- Four of these join the two plates of a round beaker rack.
- The plates are 5 mm thick, and their facing sides stand 38 mm apart.
- Each post stands 188 mm from the rack's axis. Both plates have a 4.5 mm hole there, countersunk on the far side for M4 screws 16 mm long.
- The nearest beakers' walls are 13.1 mm from the post's axis.
- A hand may lean on the upper plate with 50 N, all of it over one post.
- Acid, alkali and iodine solutions drip on it, and it is rinsed with water.
- Yearly need: 1,200.

Strength hardly matters: 50 N on about 180 mm² is 0.3 MPa. Chemicals and squareness do. PVC stands the aqueous solutions, and the next thicker stock rod needs only turning to diameter, facing to length, drilling and tapping.

The post is 15.6 mm across. That leaves 5.3 mm to the beakers and gives the plates a broad, square shoulder, so four posts keep the rack from leaning.

Each end has an M4 thread 13 mm deep. The screw passes 5 mm of plate and enters 11 mm, a long grip that suits a soft thread. With their drill points the two holes leave nearly 6 mm of solid rod between them. Both ends are alike, so a post cannot be fitted upside down.

The part in CadQuery (millimetres):

```python
"""Rack post."""

import cadquery as cq

PITCH = {1.6: 0.35, 2: 0.4, 2.5: 0.45, 3: 0.5, 4: 0.7, 5: 0.8, 6: 1, 8: 1.25}  # ISO 261 coarse threads
EDGE = 0.3
RACK_GAP = 38
POST_D = 15.9


def drill(d, depth):
    """Threads at their major diameter; a blind hole ends in the drill's point, three pitches below a thread."""
    core = d - PITCH[d]
    deep = depth + 3 * PITCH[d]
    return (
        cq.Workplane("XZ")
        .polyline([
            (0, -1),
            (d / 2, -1),
            (d / 2, depth),
            (core / 2, depth),
            (core / 2, deep),
            (0, deep + 0.3 * core),
        ])
        .close()
        .revolve(360, (0, 0, 0), (0, 1, 0))
    )


hole = drill(4, 13)

piece = (
    cq.Workplane("XY")
    .circle((POST_D - 0.3) / 2)
    .extrude(RACK_GAP)
    .faces("|Z")
    .edges()
    .chamfer(EDGE)
    .cut(hole)
    .cut(hole.mirror("XY").translate((0, 0, RACK_GAP)))
)

result = piece
```
